- The only link between a humanoid's upper body and its waist servo. Datum: waist axis at the floor's underside.
- Below: a 22 mm horn, four M2 threads on a 16 mm circle and a centre screw, with a 28 mm thrust washer round it.
- Side walls: inner faces 70.5 mm out, M3 screws 14 mm ahead and 24 mm behind, 11 mm up.
- Back plate: face 37 mm behind, M3 screws 59 mm to each side, 11 mm up.
- Chest cover: a 45° face rising forward from 39.4 mm ahead; M3 screws 45 mm to each side, 10.5 mm up.
- Three sensor boards, each on two M3 standoffs 19 mm apart: centres 29 mm ahead; 50 mm right and 4 mm ahead (pair fore and aft); 48 mm left and 11 mm ahead.
- Four leads, 2 to 4 mm thick, must pass down somewhere between 14 and 27 mm behind the axis. Rubber edging lines their window, 0.6 mm thick with 1.2 mm lips.
- Tipping load 5.7 N m in play; a sideways fall may briefly reach 20 N m. 12 a year.

Everything the upper body does passes through a 22 mm horn, so the metal round it matters most. The floor is one sheet of 3 mm aluminium 5052-H32, laser cut and folded up at the sides, chin and rear.

A sideways 5.7 N m puts 5700 / 141 = 40 N on each side wall. At the washer's edge that bends a section 67 mm wide: 40 × 56.5 / (67 × 3² / 6) = 22 MPa on average. The stress gathers near the hub, so the only window is 24 × 9 mm, 16 to 25 mm behind the axis, for the four leads. I estimate that 2.5 mm sheet would bear 17 N m sideways, 3 N m short of the hardest fall's 20. By the same estimate the 3 mm floor bears 17 × (3 / 2.5)² = 24 N m, still to be tested. The side rims end 30 mm behind the axis, clear of the rear tabs' bends.

The 3 mm sheet would touch the lower edge of the computer on the back plate, so I ask that plate's designer to set the computer 0.5 mm higher. The window's edging must be the size for 3 mm sheet. The screws are M2 × 6 into the horn's 3 mm of thread, and M3 × 8 through the 2 mm side walls.

The side rims are 17 mm high. At the rear two 11 mm tabs are enough to hold the back plate. Clinch nuts in all flanges let the walls and covers be screwed on from outside. The sensors' standoffs are clinched into the floor too.

The part in FreeCAD (millimetres):

```python
"""Torso floor. Whole round its hub but for one small window: by estimate it bears 24 N m sideways, four times the load in play."""

import FreeCAD as App
import Part
from FreeCAD import Vector
from math import cos, radians, sin, tan

thin = 1.5
heavy = 3  # 2.5 would bear only 17 N m, and a sideways fall may reach 20
corner_r = 2
through = 150
m2_hole = 2.2
clinch_hole = 4.2  # self-clinching nuts and standoffs M3
horn_circle = 16
pivot_hole = 7
torso_half = 70.5
torso_back = 37
floor_rim_h, floor_screw_z, floor_screws_y, floor_tab_x, floor_tab_w = 17, 11, (-14, 24), 59, 11
cage_front = 58
cage_low = 16.5
chin_screw_x = 45
chin_screw_s = 10
floor_front, floor_window = 36, (-12, 12, 16, 25, 4)  # the four leads to the pelvis pass behind the hub and turn with the torso
sensor_holes = 19
sensor_spots = [(-50, -4, 90), (48, -11, 180), (0, -29, 180)]  # x, y and turn of pitch gyro, roll gyro and tilt sensor


def rounded(points):
    """A polygon whose corners (x, y, radius) are rounded."""
    corners = [Vector(p[0], p[1], 0) for p in points]
    bends = []
    for i, p in enumerate(points):
        corner = corners[i]
        if len(p) > 2 and p[2]:
            radius = p[2]
            a = (corners[i - 1] - corner).normalize()
            b = (corners[(i + 1) % len(corners)] - corner).normalize()
            half = a.getAngle(b) / 2
            middle = corner + (a + b).normalize() * (radius / sin(half) - radius)
            bends.append((corner + a * (radius / tan(half)), middle, corner + b * (radius / tan(half))))
        else:
            bends.append((corner,))
    edges = []
    for i, bend in enumerate(bends):
        edges.append(Part.LineSegment(bends[i - 1][-1], bend[0]).toShape())
        if len(bend) == 3:
            edges.append(Part.Arc(*bend).toShape())
    return Part.Face(Part.Wire(edges))


def box(x0, x1, y0, y1, radius=0):
    return rounded([(x, y, radius) for x, y in ((x0, y0), (x1, y0), (x1, y1), (x0, y1))])


def strip(corners, t):
    """The section of a folded sheet: the corners of one face, with the metal on their left."""
    points = [Vector(x, y, 0) for x, y in corners]
    ways = [(b - a).normalize() for a, b in zip(points, points[1:])]
    lefts = [Vector(-w.y, w.x, 0) for w in ways]
    mitres = [lefts[0], *[(a + b) * (1 / (1 + a.dot(b))) for a, b in zip(lefts, lefts[1:])], lefts[-1]]
    radii = [(), *[(2 * t, t) if a.cross(b).z > 0 else (t, 2 * t) for a, b in zip(ways, ways[1:])], ()]
    near = [(p.x, p.y, *r[:1]) for p, r in zip(points, radii)]
    far = [(p.x + t * m.x, p.y + t * m.y, *r[1:]) for p, m, r in zip(points, mitres, radii)]
    return rounded(near + far[::-1])


def holes(d, spots, low=-through, high=through):
    """Drills along z, from low to high."""
    return Part.makeCompound([Part.makeCylinder(d / 2, high - low, Vector(x, y, low)) for x, y in spots])


def ring(circle, count=4):
    return [(circle / 2 * cos(radians(360 * k / count)), circle / 2 * sin(radians(360 * k / count))) for k in range(count)]


def horn_holes(centre=pivot_hole):
    """The standard horn's face: four M2 on a circle of 16, round a hole that clears the centre screw's head."""
    return [holes(centre, [(0, 0)]), holes(m2_hole, ring(horn_circle))]


def along(start, length, angle):
    return (start[0] + length * cos(radians(angle)), start[1] + length * sin(radians(angle)))


def at_x(x):
    """For profiles in y and z that grow toward +x."""
    return App.Placement(Vector(x, 0, 0), App.Rotation(Vector(1, 1, 1), 120))


def at_y(y):
    """For profiles in x and z that grow toward -y."""
    return App.Placement(Vector(0, y, 0), App.Rotation(Vector(1, 0, 0), 90))


def place(placement, shape):
    return shape.transformed(placement.toMatrix())


cage_chin_face = App.Placement(
    Vector(0, -cage_front, cage_low),
    App.Rotation(Vector(-1, 0, 0), Vector(0, 1, -1), Vector(0, -1, -1), "ZXY"),
)


def sensor_studs():
    return [along((x, y), side * sensor_holes / 2, turn) for x, y, turn in sensor_spots for side in (-1, 1)]


chin = cage_chin_face.multVec(Vector(0, 0, -thin))
heel, chin_half, edge = (chin.y + chin.z, 0), chin_screw_x + 10, torso_half - 2 * heavy - 1

rims = strip([(-torso_half, floor_rim_h), (-torso_half, 0), (torso_half, 0), (torso_half, floor_rim_h)], heavy)
floor = place(at_y(30), rims.extrude(Vector(0, 0, 52)))  # ends clear of the rear tabs' bends
front = strip([along(heel, 21, 135), heel, (0, 0)], heavy)
sheets = [place(at_x(-chin_half), front.extrude(Vector(0, 0, 2 * chin_half)))]
for side in (-1, 1):
    tab = strip([(0, 0), (torso_back, 0), (torso_back, floor_rim_h)], heavy)
    sheets.append(place(at_x(side * floor_tab_x - floor_tab_w / 2), tab.extrude(Vector(0, 0, floor_tab_w))))
floor = floor.fuse(sheets).removeSplitter()

# The sharp outer corners of the upturned sheets
free_corners = [
    e for e in floor.Edges
    if len(e.Vertexes) == 2 and abs(e.Length - heavy) < 1e-4 and e.CenterOfMass.z > floor_screw_z
]
floor = floor.makeFillet(corner_r, free_corners)

plate = box(-edge, edge, -floor_front, torso_back - 2 * heavy - 1).extrude(Vector(0, 0, heavy))
floor = floor.fuse(plate).removeSplitter()

window = box(*floor_window).extrude(Vector(0, 0, 2 * through)).translated(Vector(0, 0, -through))
cuts = horn_holes() + [
    window,
    holes(clinch_hole, sensor_studs()),
    place(at_x(0), holes(clinch_hole, [(y, floor_screw_z) for y in floor_screws_y])),
    place(at_y(torso_back), holes(clinch_hole, [(side * floor_tab_x, floor_screw_z) for side in (-1, 1)], 0, heavy)),
    place(cage_chin_face, holes(clinch_hole, [(side * chin_screw_x, chin_screw_s) for side in (-1, 1)], -thin - heavy, 0)),
]
for tool in cuts:
    floor = floor.cut(tool)

result = floor.removeSplitter()
Part.show(result)
```
